Design the endless belt that lifts floating oil out of a coolant tank, at least 35 litres an hour, running 16 hours a day among fine chips. It runs over a 70 mm drive pulley turning at 27 to 31 rpm and a crowned 60 mm lower pulley 547.5 mm away, both 94 mm wide, and a rounded wiper standing 3.5 mm off the drive pulley presses the oil out; the wiper can be set from 1.9 to 5.6 mm, and its widest setting must free the belt. Spring and weight load the lower pulley with 79 N, and it can move 25 mm further down as the belt stretches; 300 belts are needed a year.

Output is wrung thickness x width x speed, so the belt has to hold oil in its depth. I use nylon felt on a woven core, which takes the pull: 79 / 2 = 40 N in each run at rest, and under 79 N in either when driven.

The felt is 5 mm thick. The wiper at 3.5 mm wrings out 1.5 mm, and at 5.6 mm it stands 0.6 mm clear. At mid-thickness the speed is π x 75 mm x 27 = 6.4 m/min, so a 75 mm width gives 1.5 x 75 mm x 6.4 m/min = 43 L/h. A 50 mm belt would give 29 L/h and miss the target. The pulleys extend 9.5 mm beyond each edge.

The length at mid-thickness is π x 70 + 2 x 547.5 = 1,315 mm. The 25 mm of travel takes up 50 mm, or 3.8%.

A strip is laser cut and its ends are fused into a flush joint, because an overlap would strike the wiper at every turn.

The part in FreeCAD (millimetres):

```python
"""Belt. In use +x points down; the drive pulley's axis is at x = -247.5 and y = 0 is the middle of the belt."""

from math import asin, cos, sin

import FreeCAD as App
import Part
from FreeCAD import Vector

BELT_W = 75
BELT_T = 5
DRIVE_X, AXLE_X = -247.5, 300
PULLEY_D = 60
DRIVE_D = 70
BELT_LEAN = asin((DRIVE_D - PULLEY_D) / 2 / (AXLE_X - DRIVE_X))  # radians


def loop(t):
    """Solid inside the belt line that runs t outside the pulleys."""
    y = -BELT_W / 2
    head_r = DRIVE_D / 2 + t
    tail_r = PULLEY_D / 2 + t
    dx, dz = sin(BELT_LEAN), cos(BELT_LEAN)

    head_top = Vector(DRIVE_X + head_r * dx, y, head_r * dz)
    head_bottom = Vector(DRIVE_X + head_r * dx, y, -head_r * dz)
    tail_top = Vector(AXLE_X + tail_r * dx, y, tail_r * dz)
    tail_bottom = Vector(AXLE_X + tail_r * dx, y, -tail_r * dz)

    head = Part.Arc(head_top, Vector(DRIVE_X - head_r, y, 0), head_bottom)
    tail = Part.Arc(tail_bottom, Vector(AXLE_X + tail_r, y, 0), tail_top)
    wire = Part.Wire([
        head.toShape(),
        Part.LineSegment(head_bottom, tail_bottom).toShape(),
        tail.toShape(),
        Part.LineSegment(tail_top, head_top).toShape(),
    ])
    return Part.Face(wire).extrude(Vector(0, BELT_W, 0))


# Nylon felt needled onto a woven core, flat across as it is made; in use it settles onto the lower pulley's crown
belt = loop(BELT_T).cut(loop(0))

result = belt
Part.show(result)
```
